This short post does two jobs in a wheeled robot base, six times each, which makes 3,600 a year. In the first it screws into an M3 thread 8 mm deep on top of a column and holds a 3 mm deck 10 mm above that seat with an M3 × 8 screw, under 98 N of load and a bending moment of 250 N·mm at its foot; in the second it screws into an M3 hole 7 mm deep in a motor's rear face and holds a 1.6 mm circuit board 10 mm above it, clamped by another post whose M3 stud is 7 mm long. Beside the motor there is 4.5 mm of room around its axis.

Both jobs ask for the same 10 mm height, so one piece can serve them. It is turned from brass hexagon bar, 4.7 mm across flats, which stays well inside the 4.5 mm radius.

The M3 stud is 7 mm long, as much as the motor's hole takes. A relief of 2.3 mm diameter and 1 mm length ends the thread, so the hexagon's face seats flat. The tapped end has 6.5 mm of thread: the deck screw uses 5 mm and the other post's stud 5.4 mm. Its drill point stops 1.75 mm short of the stud.

The bending moment tries to open the joint at the foot. On a seat of 4.5 mm outside and 3 mm inside, about 310 N of preload keeps it shut. That is 75 MPa in the relief's 4.2 mm².

The model, in FreeCAD:

```python
"""Standoff extension."""

import math

import FreeCAD as App
import Part
from FreeCAD import Vector

PITCH = {2.5: 0.45, 3: 0.5, 4: 0.7}
EDGE = 0.3  # edge break and lead-in
POST_AF = 4.7
POST_CHAMFER = (POST_AF - 0.2, POST_AF + 1, 0.35)  # diameter at the end, diameter further on, length
EXTENSION_L = 10
STUD_L = 7
STUD_RELIEF_D, STUD_RELIEF_W = 2.3, 1
POST_THREAD_L, POST_DRILL_L = 6.5, 7.5


def half_section(*points):
    """The face that a turned piece is revolved from, through (diameter, z) points."""
    corners = [Vector(d / 2, 0, z) for d, z in points]
    return Part.Face(Part.makePolygon(corners + corners[:1]))


def revolve(section):
    return section.revolve(Vector(0, 0, 0), Vector(0, 0, 1), 360)


def tapped_hole(d, thread, drilled, mouth):
    """Half section of a blind tapped hole that ends in the drill's point."""
    core = d - PITCH[d]
    steps = [(0, 0), (d, 0), (d, thread), (core, thread), (core, drilled), (0, drilled + 0.3 * core)]
    return half_section(*[(x, mouth - z) for x, z in steps])


def post_hexagon():
    radius = POST_AF / 2 / math.cos(math.radians(30))
    corners = [Vector(radius * math.cos(math.radians(a)), radius * math.sin(math.radians(a)), 0)
               for a in range(0, 360, 60)]
    return Part.Face(Part.makePolygon(corners + corners[:1]))


def post_chamfers(length):
    """Half section that chamfers the corners at both ends of a hexagon post."""
    inner, outer, rise = POST_CHAMFER
    return half_section((0, 0), (inner, 0), (outer, rise), (outer, length - rise), (inner, length), (0, length))


length = EXTENSION_L
thread = POST_THREAD_L
drilled = POST_DRILL_L

post = post_hexagon().extrude(Vector(0, 0, length))
post = post.common(revolve(post_chamfers(length)))
stud = revolve(half_section((0, 0), (STUD_RELIEF_D, 0), (STUD_RELIEF_D, -STUD_RELIEF_W), (3, -STUD_RELIEF_W),
                            (3, EDGE - STUD_L), (3 - 2 * EDGE, -STUD_L), (0, -STUD_L)))
post = post.fuse(stud).removeSplitter()
post = post.cut(revolve(tapped_hole(3, thread, drilled, length)))

result = post
Part.show(result)
```
